- Guides two sprung pressers in a splicer's cover. Each pushes bare glass fibre into a groove beside the arc.
- Datum: the arc, cover shut; x along the fibre, z up.
- Stems: 1.96 across, upright at x = ±4.5, y = 0. Each has a pad 3 across that meets the fibre at z = 0.06 and must keep off a step at x = ±7.
- At rest a clip 4 across, its underside at z = 24, holds each stem up. A collar 4 across has its top at z = 9.4, and may rise 1.6.
- Springs: 3.1 across, standing on the collars, 6.6 long at rest. They press with 0.16 N.
- Fixing: M2 screws at x = ±10.8, y = 0, up into the cover. A neighbour's tongue lies on the plate at z = 20, notched for the guides over x = ±7.2, y = -4.5 to 4.5.
- Room: x = ±16, y = -9.7 to 8.4.
- A 4.1 kV arc burns below; -10 to 50 °C.
- 1,500 a year.

With only 0.16 N on each spring, the stems must slide freely, yet their pads hang 16 below the guides. Guide length settles how far they wander. A bore of 2.0 and 8 long lets a pad move 0.02 + 16 x 0.04 / 8 = 0.10 each way, against 1.0 of room to the step. Half that length would give 0.18.

To get 8 mm from a 2 mm plate, the guide starts in a post below and rises 4 above. Its top, at z = 24, is the clip's seat.

Each post reaches down to z = 11 and has a 3.4 pocket, 5 deep, for the spring. The collar is wider than the pocket, so it stops on the post's end after 1.6.

The plate is moulded in flame-retardant PC-ABS. A hole cored with 0.5° of draft would be 0.14 wider at one end, several times the clearance wanted. The guides are therefore cored small, then drilled and reamed in a jig.

CAD program (FreeCAD, mm):

```python
"""Presser plate. Each post houses a spring and guides a stem. Here the arc lies at x = 0, y = -6.5, z = 110."""

import math
import FreeCAD as App
import Part
from FreeCAD import Vector

SIDES = (1, -1)  # right, left
DRAFT = 1.0
WALL = 2.0
PASSAGE = {2: 2.3, 2.2: 2.5, 2.9: 3.2}
ARC_Y = -6.5
CARRIER_X, CARRIER_Z = 15.7, 128.0
PRESSER_X = 4.5
PRESSER_SCREWS = [(s * 10.8, ARC_Y) for s in SIDES]
POST_Z = 121.0
POST_FLOOR = 126.0
PRESSER_PLATE_Y = (-15.9, 1.7)
STEM_BORE = 2.0
STEM_GUIDE_D = 4.4
STEM_GUIDE_Z = 134.0
PRESSER_COIL = (3.1, 0.2, 8, 8.1)
PRESSER_POCKET = round(PRESSER_COIL[0] + 0.3, 1)


def oblong(x0, x1, y0, y1, z):
    return Part.makePolygon([Vector(x0, y0, z), Vector(x1, y0, z), Vector(x1, y1, z), Vector(x0, y1, z), Vector(x0, y0, z)])


def block(x0, x1, y0, y1, z0, z1, draft):
    """A block narrowing by draft from z0 to z1."""
    inset = abs(z1 - z0) * math.tan(math.radians(draft))
    start = oblong(x0, x1, y0, y1, z0)
    end = oblong(x0 + inset, x1 - inset, y0 + inset, y1 - inset, z1)
    return Part.makeLoft([start, end] if z1 > z0 else [end, start], True, True)


def rounds(centres, d, start, end, draft=0):
    """Round bosses or holes along z: d at start, narrowing by draft."""
    length = abs(end - start)
    way = Vector(0, 0, 1 if end > start else -1)
    if not draft:
        return [Part.makeCylinder(d / 2, length, Vector(x, y, start), way) for x, y in centres]
    end_d = d - 2 * length * math.tan(math.radians(draft))
    return [Part.makeCone(d / 2, end_d / 2, length, Vector(x, y, start), way) for x, y in centres]


bore = STEM_BORE

posts, screws, top = [(s * PRESSER_X, ARC_Y) for s in SIDES], PRESSER_SCREWS, CARRIER_Z + WALL

plate = block(-CARRIER_X, CARRIER_X, *PRESSER_PLATE_Y, top, CARRIER_Z, DRAFT)
bosses = rounds(posts, 6.6, CARRIER_Z, POST_FLOOR, DRAFT)
bosses += rounds(posts, 5.6, CARRIER_Z, POST_Z, DRAFT)
bosses += rounds(posts, STEM_GUIDE_D, top, STEM_GUIDE_Z, DRAFT)
bosses += rounds(screws, 4, CARRIER_Z, CARRIER_Z - 1, DRAFT)
p = plate.multiFuse(bosses).removeSplitter()

holes = rounds(posts, PRESSER_POCKET, POST_Z, POST_FLOOR, 0.5)
holes += rounds(posts, bore, POST_FLOOR, STEM_GUIDE_Z)
holes += rounds(screws, PASSAGE[2], POST_Z, top)
holes.append(block(-2, 2, -0.8, 0.6, CARRIER_Z, top, DRAFT))
for hole in holes:
    p = p.cut(hole)

result = p.removeSplitter()
Part.show(result)
```
